This arm raises the glass in a van's window regulator (100,000 a year, wet door) and turns against the base plate's pivot seat; x runs from the pivot, with the glass end negative, and depths run back from that seat. It mates with an 11 x 8 mm driving tenon at the pivot, long side at 58.2°; a 22 mm journal at x = -160 mm, whose front shoulder is 6.5 mm deep; a ball pin with a 6 mm tail at x = -320 mm, ball centre 24.1 mm deep and 8 mm behind the arm; and a 3 mm toothed sector, back face 3.1 mm deep, on 6 mm rivets at (87, 27), (92, -6) and (65, -43). An equalizer on the journal crosses in front of the outer half, 5 mm deep, and behind the inner half, 13.6 mm deep, with a rib that comes forward to 10.6 mm; its ring bead bears on the arm's back round the journal, 9.2 mm deep. A guide on the base plate reaches behind the sector to 105.5 mm from the pivot, and the arm's tail must sweep past inside it. At stall the sector drives with 139 Nm.

The arm has to change level twice: behind the equalizer at the journal, and further back at the tip to reach the ball. A pressing does this in one piece. I use 2.5 mm S355 in a cold-forming grade, blanked, formed, pierced and zinc plated.

The tail lies 3.1 mm deep and carries the sector. A panel raised 3 mm from it meets the pivot seat with 0.1 mm of float and stiffens the sheet out of plane. The panel steps back 6.5 mm to the journal, and beyond it the arm slants to 13.6 mm at the tip.

At the pivot the arm is 52 mm wide: 139 Nm / 1,100 mm³ is about 126 MPa. Past the journal it tapers, as the moment does. The tail fans out to reach the spread rivets.

The journal's hole is 22.3 mm, a play that piercing can hold. A shallow dish round it stores grease and clears the radius at the journal's root.

CAD program (FreeCAD, mm):

```python
"""Lift arm. z runs forward, and the pivot seat, from which the brief's depths run back, lies at z = -3.5."""

import FreeCAD as App
import Part
from FreeCAD import Vector
from math import degrees, radians, sin, tan

LINK = 160  # cross joint to the pivot and to each slider
ARM_ANGLE = 9.8
PLAY, FLOAT = 0.15, 0.1  # at each running face, and at each thrust face of pivot and cross joint
SLOT_ANGLE = 68
TENON = (11, 8)
BOSS_Z = -3.5
ARM_T, PANEL_H, JOGGLE, WALL_SLOPE = 2.5, 3, 6.5, 50  # the sheet's thickness, two depths, and the walls' angle
PANEL_Z = BOSS_Z - FLOAT  # levels of the front faces
TAIL_Z = PANEL_Z - PANEL_H
CROSS_Z = PANEL_Z - JOGGLE
REAR_Z = CROSS_Z - PANEL_H - ARM_T - 1.5  # the equalizer's rear half and the lift arm's tip: nothing stands behind them but the glass sliders
CUP_D = 22
LIFT_SIDE = [(-176, 26, 80), (-309, 9.5, 10), (-327.5, 7, 2)]
LIFT_TAIL = [(42, -26, 12), (54, -54, 8), (76, -54, 8), (78, -31, 8), (103, -20, 8), (103, 18, 20), (96, 37, 8), (82, 37, 8),
             (66, 26, 12)]  # it fans out to spread the sector's rivets
LIFT_PANEL = [(52, 11.5, 5), (-112, 18, 300), (-165, 16.5, 60), (-305, 2, 1.9)]
PANEL_TILT = (-112, -2.5)  # x, angle: the panel's outline falls with the arm
LIFT_SLANT = (-185, -300)  # between these the arm slants back to its tip
LIFT_GROOVE, LIFT_DISH = (-68, 72, 16), (-280, 275, 57)  # x, length, width
LIFT_HOLES = [(26.5, 0, 8), (-249, 0, 8)]
RIVETS = [(87, 27), (92, -6), (65, -43)]
RIVET_D = 6
PIN_END = 6
LIFT_BLOCK = (-345, 120, 130)


def mirrored(side):
    return [*side, *((x, -y, r) for x, y, r in reversed(side))]


def rounded(corners):
    points = [Vector(x, y, 0) for x, y, _ in corners]
    bends = []
    for i, (x, y, r) in enumerate(corners):
        corner = points[i]
        if r:
            back = (points[i - 1] - corner).normalize()
            ahead = (points[(i + 1) % len(points)] - corner).normalize()
            half = back.getAngle(ahead) / 2
            middle = (back + ahead).normalize()
            reach = r / tan(half)
            bends.append([corner + back * reach, corner + middle * (r / sin(half) - r), corner + ahead * reach])
        else:
            bends.append([corner])
    edges = []
    for bend, following in zip(bends, bends[1:] + bends[:1]):
        if len(bend) == 3:
            edges.append(Part.Arc(*bend).toShape())
        edges.append(Part.makeLine(bend[-1], following[0]))
    return Part.Wire(edges)


def oblong(x, length, width):
    r = width / 2
    left, right = x - length / 2 + r, x + length / 2 - r
    return Part.Wire([
        Part.makeLine(Vector(left, -r, 0), Vector(right, -r, 0)),
        Part.Arc(Vector(right, -r, 0), Vector(right + r, 0, 0), Vector(right, r, 0)).toShape(),
        Part.makeLine(Vector(right, r, 0), Vector(left, r, 0)),
        Part.Arc(Vector(left, r, 0), Vector(left - r, 0, 0), Vector(left, -r, 0)).toShape(),
    ])


def emboss(flat, z, height, slope, skin=0):
    """Brings the outline flat to level z. Its walls run over height (negative if it is sunk) at slope."""
    way, run = (1 if height > 0 else -1), abs(height) / tan(radians(slope))
    shift = -way * skin * tan(radians(slope / 2))
    level, foot = z - skin, z - skin - height
    faces = []
    for edge in flat.Edges:  # the outline is convex and runs counter-clockwise
        first, last = edge.ParameterRange
        start, end = edge.valueAt(first), edge.valueAt(last)
        out = edge.tangentAt(first).cross(Vector(0, 0, 1))
        slant = Part.makeLine(
            start + out * shift + Vector(0, 0, level),
            start + out * (shift + run) + Vector(0, 0, foot),
        )
        if isinstance(edge.Curve, Part.Circle):
            faces.append(slant.revolve(edge.Curve.Center, edge.Curve.Axis, degrees(last - first)))
        else:
            faces.append(slant.extrude(end - start))
    caps = []
    for h in (level, foot):
        rim = [e for f in faces for e in f.Edges if all(abs(v.Z - h) < 1e-6 for v in e.Vertexes)]
        caps.append(Part.Face(Part.Wire(Part.sortEdges(rim)[0])))
    skin_faces = Part.Compound(faces + caps)
    skin_faces.sewShape()
    return Part.makeSolid(skin_faces)


def sunk_disc(x, radius, z, depth, slope, skin=0):
    """A round dish with its floor at level z. Its wall runs over depth at slope."""
    floor = radius + skin * tan(radians(slope / 2))
    rim = floor + depth / tan(radians(slope))
    return Part.makeCone(floor, rim, depth, Vector(x, 0, z - skin))


def blend(form, t, skin, radius):
    """Rounds the creases of a tool face, so that a sheet of thickness t bends to that inside radius."""
    x0, x1, width = LIFT_BLOCK
    for hollow, r in ((True, radius + skin), (False, radius + t - skin)):
        creases = []
        for edge in form.Edges:
            p = edge.valueAt(edge.getParameterByLength(edge.Length / 2))
            if min(p.x - x0, x1 - p.x, width / 2 - abs(p.y)) > 0.01:
                normals = [f.normalAt(*f.Surface.parameter(p)) for f in form.ancestorsOfType(edge, Part.Face)]
                crease = normals[0] - normals[-1]
                if crease.Length > 0.05 and form.isInside(p + crease.normalize() * 0.05, 1e-6, True) == hollow:
                    creases.append(edge)
        if creases:
            form = form.makeFillet(r, creases)
    return form


def pressing(form, edge, t):
    blank = Part.Face(rounded(edge)).extrude(Vector(0, 0, -25))
    return blank.common(form(0)).cut(form(t))


def lift_level(rise, skin):
    """The lift arm's flanges (rise 0) or its panel: joggled back round the cross joint, then slanting back to the tip."""
    x0, x1, width = LIFT_BLOCK
    cross, tip = CROSS_Z - PANEL_H + rise - skin, REAR_Z + rise - skin
    side = rounded([(x0, -30, 0), (x1, -30, 0), (x1, cross, 0), (LIFT_SLANT[0], cross, 200), (LIFT_SLANT[1], tip, 200), (x0, tip, 0)])
    flank = Part.Face(side).rotated(Vector(0, 0, 0), Vector(1, 0, 0), 90).translated(Vector(0, width / 2, 0))
    slab = flank.extrude(Vector(0, -width, 0))
    level = Part.makeBox(x1 - x0, width, TAIL_Z + rise - skin + 30, Vector(x0, -width / 2, -30))
    level = level.cut(emboss(oblong(*LIFT_DISH), REAR_Z + rise - 0.5, REAR_Z - TAIL_Z - 1, 20, skin))
    level = level.fuse(slab).removeSplitter()
    return blend(level, ARM_T, skin, 6)


def lift_form(skin):
    x, angle = PANEL_TILT
    panel = emboss(rounded(mirrored(LIFT_PANEL)), PANEL_Z + 0.2, 12, WALL_SLOPE, skin)
    panel = panel.rotated(Vector(x, 0, PANEL_Z), Vector(0, 1, 0), angle)
    form = lift_level(PANEL_H, skin).common(panel).fuse(lift_level(0, skin))
    form = blend(form, ARM_T, skin, ARM_T)
    form = form.cut(emboss(oblong(*LIFT_GROOVE), PANEL_Z - 2, -2.5, 35, skin))
    form = form.cut(sunk_disc(-LINK, 9.5, CROSS_Z - 1.5, 1.8, 18, skin))  # grease dish round the journal
    return blend(form, ARM_T, skin, ARM_T)


LIFT_EDGE = mirrored(LIFT_SIDE) + LIFT_TAIL
LIFT_PIERCED = [(-LINK, 0, CUP_D + 2 * PLAY), (-2 * LINK, 0, PIN_END), *LIFT_HOLES, *((x, y, RIVET_D) for x, y in RIVETS)]

arm = pressing(lift_form, LIFT_EDGE, ARM_T)
for x, y, d in LIFT_PIERCED:
    arm = arm.cut(Part.makeCylinder(d / 2, 60, Vector(x, y, -30)))

tenon_hole = Part.makeBox(*TENON, 60, Vector(-TENON[0] / 2, -TENON[1] / 2, -30))
tenon_hole = tenon_hole.rotated(Vector(0, 0, 0), Vector(0, 0, 1), SLOT_ANGLE - ARM_ANGLE)
arm = arm.cut(tenon_hole)

result = arm
Part.show(result)
```
